Three swinging blades hang from this rotor of a robotic mower, which turns at 2,800 rpm in either direction. Heights are above the ground at the top setting: the hub has a pilot 19.9 mm across and, from 65 up, a 44 mm flange with M4 threads on a 16 mm radius at 60°, 180° and 300°; the blade pivots lie on a 76 mm radius at 0°, 120° and 240°, where M4 screws seat at 61 and reach 8 mm higher; each blade is 18 mm wide, extends 24 mm beyond its pivot and 11 mm behind it, and should fold back out of harm's way; a fixed plate lies above at 78. Each blade pulls outward with 18 N, stones and wet grass strike from below, and the yearly need is 20,000.

A blade that folds right back puts its tail's corners at √(87² + 9²) = 87.5 mm from the axis. A disc of 88 mm radius just covers them, and that sets its size.

PA6-GF30 is tough enough for stones, and threaded inserts can be pressed into it hot. The plate is 3 mm thick. A rim 4 mm high and six ribs stiffen it from above; the ribs start 2 mm outside the hub's flange. All of them lie in the mould's core, and the underside stays plain but for the blade seats and screw holes, so grass finds little to cling to.

Each pivot has an 11 mm boss that stands 1 mm below the plate and gives the screw its seat at 61. Its blind hole, 5 mm wide and 9.2 mm deep, takes an M4 insert with nearly 3 mm of wall round it.

The model, in build123d:

```python
"""Disc."""

import math
from functools import cache
from build123d import *

WALL = 3
DRAFT = 1.5
PIN_DRAFT = 0.6
PILOT_D = 3.3
BLADES = 3
BLADE_R = 76
DISC_R = 88
DISC_Z = 62
DISC_BOSS_Z = 61
HUB_FLANGE_D = 44
DISC_SCREW_R = 16
HUB_PILOT_D = 20


def ring_of(count, r, start=0):
    return [(r * math.cos(a), r * math.sin(a)) for a in (math.radians(start + 360 * k / count) for k in range(count))]


def inset(corners, d):
    """The corners of the outline that runs d further in."""
    spots = [Vector(c[0], c[1]) for c in corners]
    hand = math.copysign(1, sum(a.cross(b).Z for a, b in zip(spots, spots[1:] + spots[:1])))
    moved = []
    for before, spot, after, corner in zip(spots[-1:] + spots, spots, spots[1:] + spots[:1], corners):
        u, v = (spot - before).normalized(), (after - spot).normalized()
        new = spot + Vector(-u.Y - v.Y, u.X + v.X) * (hand * d / (1 + u.dot(v)))
        r = corner[2] if len(corner) > 2 else 0
        moved.append((new.X, new.Y, r and max(r - math.copysign(1, hand * u.cross(v).Z) * d, 0.4)))
    return moved


def outline(corners, d=0):
    """A closed wire of lines and corner arcs."""
    corners = inset(corners, d)
    spots, runs = [Vector(x, y) for x, y, _ in corners], []
    for before, spot, after, (_, _, r) in zip(spots[-1:] + spots, spots, spots[1:] + spots[:1], corners):
        u, v = (before - spot).normalized(), (after - spot).normalized()
        half = math.radians(u.get_angle(v)) / 2
        reach = r and min(r / math.tan(half), 0.49 * (before - spot).length, 0.49 * (after - spot).length)
        runs.append([spot + u * reach, spot + (u + v).normalized() * reach * (1 - math.sin(half)) / math.cos(half), spot + v * reach] if r else [spot])
    edges = []
    for run, following in zip(runs, runs[1:] + runs[:1]):
        edges += [Edge.make_three_point_arc(*run)] if len(run) > 1 else []
        edges.append(Edge.make_line(run[-1], following[0]))
    return Wire(edges)


def pad(corners, start, end, d=0, draft=DRAFT, plane=Plane.XY):
    """The outline, d further in, drawn from start to end; it narrows toward the end by the draft."""
    first, way, lean = plane.offset(start) * outline(corners, d), plane.z_dir * (end - start), abs(end - start) * math.tan(math.radians(draft))
    if any(0 < edge.radius < abs(lean) + 0.2 for edge in first.edges().filter_by(GeomType.CIRCLE)):
        return Solid.make_loft([first, plane.offset(end) * outline(corners, d + lean)], ruled=True)
    solid = Solid.extrude(Face(first), way)
    return solid.draft(solid.faces().filter_by(lambda f: abs(f.normal_at().dot(plane.z_dir)) < 0.5), Plane(plane.offset(start).origin, z_dir=way), draft) if draft else solid


def peg(x, y, start, end, d, draft=PIN_DRAFT, plane=Plane.XY):
    """A round boss or hole, d across at its start; a positive draft narrows it toward the end."""
    base, length = Plane(plane.from_local_coords((x, y, start)), z_dir=plane.z_dir * math.copysign(1, end - start)), abs(end - start)
    if not draft:
        return Solid.make_cylinder(d / 2, length, base)
    return Solid.make_cone(d / 2, d / 2 - length * math.tan(math.radians(draft)), length, base)


def hole(x, y, start, end, d=PILOT_D, plane=Plane.XY):
    return peg(x, y, start, end, d, 0, plane)


def rib(a, b, root, tip, t=2.2):
    """A drafted rib from a to b in the plan."""
    side = Vector(a[1] - b[1], b[0] - a[0]).normalized() * t / 2
    return pad([(p[0] + s * side.X, p[1] + s * side.Y) for p, s in ((a, 1), (a, -1), (b, -1), (b, 1))], root, tip, draft=PIN_DRAFT)


def revolved(corners, d=0):
    """A section (r, z), turned about z."""
    return Solid.revolve(Face(Plane.XZ * outline(corners, d)), 360, Axis.Z)


@cache
def make_disc():
    top = DISC_Z + WALL
    with BuildPart() as disc:
        add(revolved([(HUB_PILOT_D / 2, DISC_Z), (DISC_R, DISC_Z), (DISC_R - 0.2, top + 4), (DISC_R - 2.4, top + 4), (DISC_R - 2.6, top, 1), (HUB_PILOT_D / 2, top)]))
        with PolarLocations(0, 2 * BLADES):
            add(rib((HUB_FLANGE_D / 2 + 2, 0), (DISC_R - 1, 0), top - 1, top + 3.5))
        add([peg(x, y, DISC_BOSS_Z, DISC_BOSS_Z + 11, 11, 1) for x, y in ring_of(BLADES, BLADE_R)])
        add([hole(x, y, DISC_BOSS_Z, DISC_BOSS_Z + 9.2, 5) for x, y in ring_of(BLADES, BLADE_R)]
            + [hole(x, y, DISC_Z, top, 4.5) for x, y in ring_of(BLADES, DISC_SCREW_R, 60)], mode=Mode.SUBTRACT)
    return disc.part


result = make_disc()
```
